At each steered corner of an outdoor rover this part holds an angle encoder beside the steering shaft and stops the leg 45 degrees either way. From the shaft's axis and the part's top face, two bearing blocks 34.6 mm square lie 0 to 6 and 10 to 16 mm down, kept apart by four 6 mm metal sleeves at 13.47 mm each way that carry the clamping force, with two 3 mm dowels 14 mm to the sides; a 40 mm gear turns 18.5 to 23.5 mm down, and the encoder, with a 9.5 mm threaded bush, stands 25.6 mm outboard and needs 1 mm of mesh setting; its pinion, 14.4 mm across, lies with its hub 11.5 to 24.5 mm down. The leg passes 31.5 mm down and carries a 4.76 mm pin, 28.6 mm inboard of the axis when straight, that reaches up to 15.6 mm; motor stall is 1.4 N m, and 80 are needed a year.

Pockets on both faces, a gear chamber and an overhanging ear would take many milling set-ups, but print in one go. PLA is stiff and prints accurately. It softens near 60 °C, so hot sun is its weak point, and the clamping force stays in the metal sleeves.

A 4 mm web fills the gap between the blocks. It has 6 mm holes for the sleeves, eased with a drill, and loose 3.6 mm holes for the dowels. The pockets are 35.2 mm wide, so the blocks find their place from the dowels and not from the plastic.

The side walls run inboard as two horns. At 45 degrees the pin's near side is 28.6 x cos 45° - 2.4 = 17.8 mm from the axis, so the horns end there. Stall presses with 1.4 / 0.0202 = 69 N on a wall 6.9 mm thick, which the gear's chamber thins to 3.5 mm further along; even there the stress is only a few MPa.

The ear is 4 mm thick, and its slot lets the encoder slide 1 mm. A 42 mm chamber clears the gear, and the part ends 1 mm above the leg.

CAD program (CadQuery, mm):

```python
"""Encoder mount. Hangs from z = 0; +X is outboard. Its horns on -X stop the leg's pin."""

from math import cos, radians, sqrt
import cadquery as cq

CELL = 38.1
HALF = CELL / 2
BIG_HOLE = 12.9  # clears the 6.35 mm steering shaft
OUTER = HALF * sqrt(0.5)
HUB_T = 8
BLOCK = 34.6
BLOCK_T = 6
BLOCK_R = 3.8
STANDOFF_L = 31.75
GEAR_BOSS = 0.5
SEAT_BOSS = 2
DOWEL_D = 3
DOWELS = [(0, 14), (0, -14)]
MOUNT_WEB, SPACER_D = 4, 6
MODULE = 0.8
GEAR_TEETH = 48
PINION_TEETH = 16
GEAR_T = 5
GEAR_CENTRES = MODULE * (GEAR_TEETH + PINION_TEETH) / 2
EAR_T, ENCODER_BUSH, MESH_SETTING = 4, 9.5, 1
STEER_RANGE = 45
STOP_R = 1.5 * HALF
STOP_D = 4.76
DECK_Z = -HALF - STANDOFF_L
GEAR_Z = DECK_Z - 2 * BLOCK_T - MOUNT_WEB - SEAT_BOSS - GEAR_BOSS - GEAR_T
LEG_Z = GEAR_Z - HUB_T


def square(half):
    return [(x, y) for x in (-half, half) for y in (-half, half)]


def level(z, x=0):
    return cq.Workplane("XY", origin=(x, 0, z))


height, half_width, nose = DECK_Z - LEG_Z - 1, 24.5, 23
horn = STOP_R * cos(radians(STEER_RANGE)) - STOP_D / 2
pocket = BLOCK + 0.6

outline = (
    level(0)
    .polyline([(-horn, -half_width), (nose - 5, -half_width), (nose, 5 - half_width), (nose, half_width - 5), (nose - 5, half_width), (-horn, half_width)])
    .close()
    .extrude(-height)
    .edges("|Z and <X")
    .fillet(2)
)
ear = (
    level(0)
    .polyline([(nose, 5 - half_width), (GEAR_CENTRES + 6, -7), (GEAR_CENTRES + 6, 7), (nose, half_width - 5)])
    .close()
    .extrude(-EAR_T)
    .union(level(0, GEAR_CENTRES).circle(9.3).extrude(-EAR_T))
)
seat = cq.Sketch().rect(pocket + 10, pocket).vertices().fillet(BLOCK_R)

piece = (
    outline.union(ear)
    .cut(level(0, -5).placeSketch(seat).extrude(-BLOCK_T))
    .cut(level(-BLOCK_T - MOUNT_WEB, -5).placeSketch(seat).extrude(-height))
    .cut(level(GEAR_Z + GEAR_T + 2 - DECK_Z).circle((MODULE * (GEAR_TEETH + 2) + 2) / 2).extrude(-height))
    .cut(level(-EAR_T, GEAR_CENTRES).rect(16.2, 22).extrude(-height))
    .cut(level(-BLOCK_T - MOUNT_WEB, GEAR_CENTRES).rect(30, 22).extrude(-height))
    .cut(level(0).circle(BIG_HOLE / 2).extrude(-height))
    .cut(level(0).pushPoints(square(OUTER)).circle(SPACER_D / 2).extrude(-height))
    .cut(level(0).pushPoints(DOWELS).circle((DOWEL_D + 0.6) / 2).extrude(-height))
)

# the encoder slides to set the mesh
bush = ENCODER_BUSH + 0.3
setting = level(0, GEAR_CENTRES).slot2D(MESH_SETTING + bush, bush).extrude(-EAR_T)

result = piece.cut(setting)
```
